- Right end of a bureau case; every cross board ends in it.
- Datum: inner face x = 0 (outward +), case front y = 0, underside z = 0.
- Room: x to 28.5, y 6 to 474, z to 925.5. Veneer and front strips cover it. The front edge turns at z = 676 into a 42.5 degree slope, reaching y = 278 at the top.
- Boards entering 10 mm: z = 0, 182 and 364, each 42 high; 546 to 569; 620 to 648.
- Front board, 25 deep, enters 6 mm at z = 546 to 634.
- Top's tongue: 10 mm in, 12 high from z = 899, from y = 280 back.
- Inside lining 1.5 thick, z = 648 to 899.
- Back panel: 6 thick, flush at the rear, reaching x = 15.5 and z = 914. Its 3 mm screws, 25 long, enter from the rear at x = 8, z = 70, 280, 470, 700 and 860.
- Base screw, 4 mm, from below at x = 18, y = 230.
- Loads: 830 N down from the front board, 450 N up from the board at 620.
- Damp summers, dry winters. 40 a year.

Boards are glued into this panel over its full depth. Solid wood 468 mm deep would move almost 5 mm between seasons and split, so it is plywood, CNC-routed to outline and housed from the inner face.

The housings are 10 mm deep and leave 18.5 mm of the 28.5 mm core. They are 0.2 mm higher than the boards, for glue. The front board's housing is 6 mm deep. Its glued floor, 51 x 19 mm between the deeper housings, takes the 830 N at about 0.9 MPa.

The top's housing stops at y = 276, so it doesn't break out through the slope: at least 13 mm of core, measured level, stays in front of it. Its corners have a 4 mm radius from the cutter, and the 4 mm of extra length keeps the square tongue clear of them.

The inner face is sunk 1.5 mm above the deck, so the lining finishes flush. A rebate 16 mm wide takes the back, with five pilot holes for its screws. One more pilot hole in the underside takes the base screw.

The part in CadQuery (millimetres):

```python
"""Right side."""

import math
import cadquery as cq

DEPTH = 500
HEIGHT = 1150
FIT = 0.2
WIDE_CORNER = 6
VENEER = 1.5  # sawn walnut; leaves that are jointed and taped before pressing are drawn as one sheet
PLINTH = 20  # stands out before and beside the case
SEAT_H = 32  # floor of the rebate that the case stands in
FOOT_H = 191
BASE_SCREW = (4, 60)
BASE_SCREW_IN = 12
CASE_Z = FOOT_H + SEAT_H
CASE_D = 474
CASE_H = HEIGHT - CASE_Z
SIDE_T, LIPPING = 30, 6
CORE_H = CASE_H - VENEER
HOUSING = 10
FRIEZE_HOUSING = 6
RAIL_H, RAIL_T, OPENING = 42, 25, 140  # the rails' thickness
LEVELS = [i * (RAIL_H + OPENING) for i in range(4)]  # undersides of the rails and the frieze
DUST_T = 4
BOARD_T = 6
RUNNER_H = (RAIL_H - DUST_T) / 2  # planed to make up the rail's height with the sheet as measured
BACK_Y, BACK_REBATE = CASE_D - BOARD_T, 16
DECK_Z, PANEL_T = 648, 28  # writing surface; deck, top and fall with their veneers
TOP_Z = CASE_H - PANEL_T
TONGUE_T = 12
TENON_Y = 280
HOUSING_R = 4
BACK_SCREW = (3, 25)
BACK_SCREW_Z = (70, 280, 470, 700, 860)
HINGE_T = 1.5
KNUCKLE = 6.5
HINGE_GAP = 1  # from the pin to the frieze and to the fall, so that the open fall bears on the lopers alone
HINGE_RISE = KNUCKLE / 2 - HINGE_T  # the pin above the writing surface
SLOPE = 42.5
FALL_PROUD = 9
SIN, COS = math.sin(math.radians(SLOPE)), math.cos(math.radians(SLOPE))
SLOPE_N = PANEL_T - FALL_PROUD  # the sides' slope, over the writing face
GUIDE_Z = LEVELS[-1] + RUNNER_H + DUST_T
PILOT = {2: 1.6, 3: 2.1, 3.5: 2.5, 4: 2.8, 4.8: 3.4}


def slope_y(z, n):
    """Where the plane n over the shut fall's writing face reaches the height z."""
    return ((z - DECK_Z - HINGE_RISE) * COS - n - HINGE_RISE) / SIN - HINGE_GAP


def slope_z(y, n):
    return ((y + HINGE_GAP) * SIN + n + HINGE_RISE) / COS + DECK_Z + HINGE_RISE


def board(x, y, z):
    """A block between the limits x, y and z."""
    return cq.Workplane("XY", origin=(x[0], y[0], z[0])).box(
        x[1] - x[0], y[1] - y[0], z[1] - z[0], centered=False
    )


def side_board(thickness):
    n = SLOPE_N - LIPPING
    knee = LIPPING, slope_z(LIPPING, n)
    return (
        cq.Workplane("YZ")
        .polyline([(LIPPING, 0), (CASE_D, 0), (CASE_D, CORE_H), (slope_y(CORE_H, n), CORE_H), knee])
        .close()
        .extrude(thickness)
        .edges(cq.selectors.NearestToPointSelector((thickness / 2, *knee)))
        .fillet(2 * WIDE_CORNER)
    )


y = 0, CASE_D
side = side_board(SIDE_T - VENEER)
for z in LEVELS[:-1]:  # each takes a rail, a dust board and two runners
    side = side.cut(board((0, HOUSING), y, (z, z + RAIL_H + FIT)))
side = side.cut(board((0, HOUSING), y, (LEVELS[-1], GUIDE_Z + FIT)))  # floor of the well
side = side.cut(board((0, HOUSING), y, (DECK_Z - PANEL_T, DECK_Z + FIT)))
side = side.cut(board((0, VENEER), y, (DECK_Z, TOP_Z)))  # for the lining
side = side.cut(
    board((0, HOUSING), (TENON_Y - HOUSING_R, DEPTH), (TOP_Z, TOP_Z + TONGUE_T + FIT))
    .edges("|X")
    .fillet(HOUSING_R)
)  # stopped behind the top rail's bevel
side = side.cut(board((0, FRIEZE_HOUSING), (0, RAIL_T), (LEVELS[-1], DECK_Z)))
side = side.cut(
    board(
        (0, BACK_REBATE),
        (BACK_Y, CASE_D + BACK_REBATE),
        (-BACK_REBATE, TOP_Z + BACK_REBATE + WIDE_CORNER),
    )
    .edges("|X")
    .fillet(WIDE_CORNER)
)
side = side.cut(
    cq.Workplane("XY", origin=(SIDE_T - BASE_SCREW_IN, DEPTH / 2 - PLINTH, 0))
    .circle(PILOT[BASE_SCREW[0]] / 2)
    .extrude(BASE_SCREW[1] - SEAT_H + 1)
)
side = side.cut(
    cq.Workplane("XZ", origin=(0, BACK_Y, 0))
    .pushPoints([(BACK_REBATE / 2, z) for z in BACK_SCREW_Z])
    .circle(PILOT[BACK_SCREW[0]] / 2)
    .extrude(BACK_SCREW[1] - BOARD_T + 1)
)

result = side
```
